Two posts bring a battery's 200 A out through its panel; 4,000 a year. Take the panel's outer face as zero, outward positive.

- Inside, a copper bar 30 mm wide seats at −27. It is held by an M8 bolt that reaches 9 mm into the post.
- A nylon body insulates the post from the panel. It is moulded round it, 30 mm in diameter, from −18 to +9.
- Outside, the installer puts on a lug for M10, up to 5.5 mm thick, then a 2.5 mm conical washer and an 8.4 mm nut, tightened to 10 N·m. The lug must press on metal, not on nylon.
- A rubber cap needs the last 9 mm of the stud. The whole post must end below +40.

The post must neither turn in the nylon nor slide, whichever end is tightened.

Brass C360 conducts well enough at this section and cuts freely. The post is turned from 22 mm hexagon bar, and the bar's own flats stay on for 21 mm in the middle. They take the torque from either end. The nylon covers both faces of the hexagon by 3 mm, so the post cannot slide, and about 2 mm remains over its corners.

The shank is 20 mm. Around the M8 hole 264 mm² is left: 0.8 A/mm². Its outer shoulder is at +10, 1 mm proud of the nylon, so the lug seats on brass.

The M10 stud is 26 mm long: 5.5 + 2.5 + 8.4 + 9 = 25.4 mm. A relief, 7.7 mm in diameter and 3 mm wide, lets the thread run out. At 10 N·m the stud pulls about 5 kN, or 107 MPa in the relief.

The M8 thread is 14 mm deep, with the drill going 4 mm further.

CAD program (FreeCAD, mm):

```python
"""Terminal post."""

import math

import FreeCAD as App
import Part
from FreeCAD import Vector

FRAME = 2
STEP_Y = 75
PANEL_Y = STEP_Y + FRAME
PLASTIC = 3
HOLDER_H = 17
NUT_H = 8
SEAT_Y = STEP_Y - HOLDER_H - NUT_H  # the copper bar's seat, on the same scale as PANEL_Y, the panel's outer face
BOSS_OUT = 9
BOSS_IN = 18
POST_D, POST_HEX, POST_OUT, POST_IN, POST_THREAD = 20, 22, BOSS_OUT + 1, PANEL_Y - SEAT_Y, 14
STUD_D, STUD_L, RELIEF_D, RELIEF_W = 10, 26, 7.7, 3  # stud M10, tightened to 10 N m

stud = Part.makeCylinder(STUD_D / 2, STUD_L - RELIEF_W, Vector(0, 0, POST_OUT + RELIEF_W))
stud = stud.makeChamfer(1, [max(stud.Edges, key=lambda e: e.CenterOfMass.z)])
relief = Part.makeCylinder(RELIEF_D / 2, RELIEF_W, Vector(0, 0, POST_OUT))
post = Part.makeCylinder(POST_D / 2, POST_IN + POST_OUT, Vector(0, 0, -POST_IN))

# the hexagon takes the nut's torque
corner_r = POST_HEX / 2 / math.cos(math.radians(30))
corners = [
    Vector(
        corner_r * math.cos(math.radians(60 * i)),
        corner_r * math.sin(math.radians(60 * i)),
        PLASTIC - BOSS_IN,
    )
    for i in range(6)
]
hexagon = Part.Face(Part.makePolygon(corners + corners[:1]))
hexagon = hexagon.extrude(Vector(0, 0, BOSS_IN + BOSS_OUT - 2 * PLASTIC))

post = post.multiFuse([hexagon, relief, stud]).removeSplitter()

bottom = Vector(0, 0, -POST_IN)
post = post.cut(Part.makeCylinder(8 / 2, POST_THREAD, bottom))  # M8
post = post.cut(Part.makeCylinder(6.8 / 2, POST_THREAD + 4, bottom))

result = post
Part.show(result)
```
